Something soft has to stop a crossbow's slider at the end of its stroke, one piece on each side of the rail, 300 a year. Take the corner between the rail's side and the wing across its front as the datum.

The slider's cheek strikes 14 mm behind the wing. It covers the strip from the rail's side to 6 mm out, and from 4 to 12 mm above the rail's underside. Play at the rail and a hole in the cheek leave about 41.5 of the strip's 48 mm² to bear. Each side takes about 0.3 J in a normal shot and 0.75 J if someone shoots without an arrow. Bolt nuts stand 3.2 mm off the wing just outside the strip, and the slider must never reach them. Their M4 bolts run on to 15.8 mm behind the wing, 2 mm outside the strip; the slider passes these with 0.9 mm to spare.

The rail has a dovetail socket, open at the top and 8 mm high, centred 3.5 mm behind the wing: nominally 3.5 mm wide at the mouth, 4.5 at its floor, 2.5 deep, plus 0.1 mm play all round. Glue is allowed there.

Rubber of 70 shore A takes the blow and springs back. The strip is 8 mm high, so I cut the whole profile, block and root together, from 8 mm sheet on the laser. The piece is the same from both faces, so turning it over makes it fit the other side.

The block is 14 by 6 mm and matches the cheek's width. I expect it to give about 2.7 mm per 7 mm of length in a normal shot, 5.3 in all, and 7.3 mm without an arrow; both are to be tested. At the worst 6.7 mm of rubber is left, against nuts 3.2 mm high.

The dovetail root keeps the block from being thrown off when it rebounds. It sits near the wing, so the rest of the length stays free to shorten. Outward it has 2 mm to the bolts, but only 0.5 mm at most to their nuts, which are 7 mm across flats. As rubber keeps its volume, the 6 mm width grows by about 1.6 mm on average in a normal shot, and by about 2.7 mm without an arrow. So the block presses on the nuts in every shot. Friction holds its ends and it swells most between them, so it may touch the bolts' threads in a normal shot too; without an arrow it presses on them. Look for cuts after each day's shooting and after every shot without an arrow, and replace a cut block.

The part in CadQuery (millimetres):

```python
"""Buffer. It butts on the wing, and its root lies in the rail's side; the right one is turned over.

The origin lies in the corner between wing and rail, 4 mm above the rail's underside; x points forward, y out from the rail, z up."""

import cadquery as cq

RAIL_WIDE = 17
RAIL_HIGH = 12
CHEEK_WIDE = 29
CHEEK_LOW = 4
BUFFER_LONG, BUFFER_WIDE, BUFFER_THICK = 14, (CHEEK_WIDE - RAIL_WIDE) / 2, RAIL_HIGH - CHEEK_LOW
DOVETAIL_AT = -3.5
DOVETAIL_NECK = 3.5
DOVETAIL_END = 4.5
DOVETAIL_DEEP = 2.5


def dovetail():
    """A buffer's root, from the corner between the wing and the rail's left side."""
    return (
        cq.Workplane("XY")
        .polyline([
            (DOVETAIL_AT - DOVETAIL_NECK / 2, 0),
            (DOVETAIL_AT - DOVETAIL_END / 2, -DOVETAIL_DEEP),
            (DOVETAIL_AT + DOVETAIL_END / 2, -DOVETAIL_DEEP),
            (DOVETAIL_AT + DOVETAIL_NECK / 2, 0),
        ])
        .close()
        .extrude(BUFFER_THICK)
    )


root = dovetail()
pad = (
    cq.Workplane("XY")
    .moveTo(-BUFFER_LONG / 2, BUFFER_WIDE / 2)
    .rect(BUFFER_LONG, BUFFER_WIDE)
    .extrude(BUFFER_THICK)
    .union(root)
)

result = pad
```
